Inboard of each wheel of a 1.6 t shuttle, a short member takes the top of the suspension damper.
- It spans two parallel steel bulkheads, 360 mm apart face to face. Each has a 10 mm vent hole on the member's axis.
- Two lugs for the damper stand on its outer side at mid-span, with feet 40 mm high. The damper's eye is 33 mm off that side.
- A round post of 34 mm diameter stands on its top, 35 mm from mid-span, and needs a flat seat.
- Worst load: 15.5 kN from the damper in a 3 g bump, directed inward and up at 40 degrees.
- Road spray and salt.
- 80 a year.

A straight member between two plates is best sawn from square tube, here S355, welded in and powder coated.

I choose 50 x 50 x 4. With its 8 mm corner radii the top has a flat of just 34 mm, which is the post's foot, and the lugs' 40 mm feet run only 3 mm onto the radius at each end.

The bending is checked as if the ends were pinned, which is worse than welded: 15.5 kN x 360 / 4 = 1.4 kN m. The force comes at 40 degrees and so works the corners, at about 190 MPa against 355 at yield. The closed section also takes the twist from the eye's offset.

Both ends are cut square at 360 mm. The tube needs no holes of its own for welding, since it vents through the bulkheads. But those vents are 16 mm above its floor, so salt spray that gets in would stand there, on steel that the powder doesn't reach. So I have both vents shut after coating, with rubber plugs for a 10 mm hole in the bulkheads' 4.8 mm plate, and the welds at the tube's ends run all round.

The part in CadQuery (millimetres):

```python
"""Tower tube."""

import cadquery as cq

BAY = 180
TOWER = 50
WALL = 4

# takes the damper's 15.5 kN in a 3 g bump; its vents, in the bulkheads, are plugged after coating
bore = (
    cq.Workplane("XY")
    .box(TOWER - 2 * WALL, 2 * BAY, TOWER - 2 * WALL)
    .edges("|Y")
    .fillet(WALL)
)

result = (
    cq.Workplane("XY")
    .box(TOWER, 2 * BAY, TOWER)
    .edges("|Y")
    .fillet(2 * WALL)
    .cut(bore)
)
```
